Job: pass a gearmotor's torque to a timing belt, under water. The motor turns at 110 rpm and peaks at 1.7 N m. The driven pulley has 36 teeth and must turn at about 43 rpm.

Measure z along the shaft, outward.
- The shaft is 7.98 mm thick and ends at z = 14, with an M4 thread in its end. A 3 mm cross pin, 16 mm long, sits at z = 1.7.
- A fixed seal housing, 20.4 mm across, ends at z = -1.
- The belt is XL (pitch 5.08 mm), 9.5 mm wide, and runs from z = 3.25 to 12.75. Its back lies 0.78 mm outside the pitch line.
- A flange on the driven pulley stops the belt at z = 14. Nothing yet stops it on the motor's side.

Pool water, chlorinated or salt. Quantity: 20,000 a year.

The speeds fix the teeth: 36 × 43 / 110 = 14. That gives a pitch diameter of 22.6 mm. Acetal runs wet without swelling much and moulds accurate teeth.

The belt needs a stop on the motor's side only, so there is one flange, 28 mm across and 2.4 mm thick. It stands 1.9 mm above the belt's back. With no second flange the teeth draw straight out of the mould.

A slot in the inner face drops over the cross pin. At 1.7 N m each end of the pin presses with 1,700 / 12 = 142 N. The round pin meets the slot's flat wall along a line 4 mm long, and beds in until the strip is wide enough to carry it. At acetal's yield stress of about 65 MPa that takes 142 / (4 × 65) = 0.55 mm, a dent 0.55² / (8 × 1.5) = 0.025 mm deep. Twice the force would widen the strip to 1.1 mm and deepen the dent to 0.1 mm, so the slot holds at the peak with force to spare, but with a little more play. The pulley is 14.2 mm long, 0.2 mm more than the shaft behind it, so a screw and washer clamp it against the pin.

A ring-shaped hollow from the outer end leaves about 2 mm round the bore and under the teeth, so the teeth do not sink. The 8.06 mm bore fits in its middle and opens toward both ends for draft.

CAD program (build123d, mm):

```python
"""Motor pulley."""

import math
from build123d import *

DRAFT = 1.0
FINE_DRAFT = 0.6  # ribs, bosses and bores
XL_PITCH = 5.08
XL_LAND = 0.25
XL_DEEP = 1.27
MOTOR_TEETH = 14
SHAFT_D = 8
DRIVE_HUB = 14
PIN_D = 3
PIN_L = 16
PIN_Z = 1.7
PX = (1, 0, 0)
PZ = (0, 0, 1)
NZ = (0, 0, -1)


def tan(degrees):
    return math.tan(math.radians(degrees))


def rod(at, way, d, long, draft=0.0):
    """A boss, pin or hole that starts at a point and narrows by its draft."""
    plane = Plane(at, z_dir=way)
    return Solid.make_cone(d / 2, d / 2 - long * tan(draft), long, plane) if draft else Solid.make_cylinder(d / 2, long, plane)


def pad(at, way, along, long, wide, high, r=0.0, draft=FINE_DRAFT):
    """A drafted rib, pad or pocket on a rectangle whose length lies along the given direction."""
    with BuildPart() as feature:
        with BuildSketch(Plane(at, x_dir=along, z_dir=way)):
            if r >= wide / 2:
                SlotOverall(long, wide)
            elif r:
                RectangleRounded(long, wide, r)
            else:
                Rectangle(long, wide)
        extrude(amount=high, taper=draft)
    return feature.part.solid()


def turned(points, axis=Axis.Z):
    """A solid of revolution from (radius, height) points."""
    with BuildPart() as feature:
        with BuildSketch(Plane.XZ):
            Polygon(*points, align=None)
        revolve(axis=axis)
    return feature.part.solid()


def xl_radius(teeth):
    return teeth * XL_PITCH / (2 * math.pi)


def toothed(long, r, teeth, mouth_w, floor_w, deep):
    """A toothed wheel with a groove on +x, drafted toward +z."""
    spread = (mouth_w - floor_w) / 2 / deep
    with BuildPart() as wheel:
        add(rod((0, 0, 0), PZ, 2 * r, long, FINE_DRAFT))
        with BuildSketch():
            with PolarLocations(r, teeth):
                Polygon((0.3, -mouth_w / 2 - 0.3 * spread), (0.3, mouth_w / 2 + 0.3 * spread), (-deep, floor_w / 2), (-deep, -floor_w / 2), align=None)
        extrude(amount=long, dir=PZ, taper=-FINE_DRAFT, mode=Mode.SUBTRACT)
    return wheel.part


def xl_wheel(long, teeth):
    return toothed(long, xl_radius(teeth) - XL_LAND - 0.03, teeth, 2.8, 1.45, XL_DEEP + 0.15)  # grooves for an XL belt


def shaft_bore(long):
    """The bore of a hub, which fits in the middle and is drafted to both ends, and the slot for the shaft's cross pin."""
    with BuildPart() as bore:
        add([rod((0, 0, long / 2), way, SHAFT_D + 0.06, long / 2 + 1, -FINE_DRAFT) for way in (PZ, NZ)])
        add(pad((0, 0, PIN_Z + PIN_D / 2), NZ, PX, PIN_L + 0.6, PIN_D + 0.05, PIN_D + 1, draft=-FINE_DRAFT))
    return bore.part


with BuildPart() as pulley:
    add(rod((0, 0, 0), PZ, 28, 2.4, DRAFT))
    add(xl_wheel(DRIVE_HUB + 0.2, MOTOR_TEETH))
    add(turned([(5.9, DRIVE_HUB + 1), (6.1, 5), (7.5, 5), (7.7, DRIVE_HUB + 1)]), mode=Mode.SUBTRACT)
    add(shaft_bore(DRIVE_HUB), mode=Mode.SUBTRACT)

result = pulley.part
```
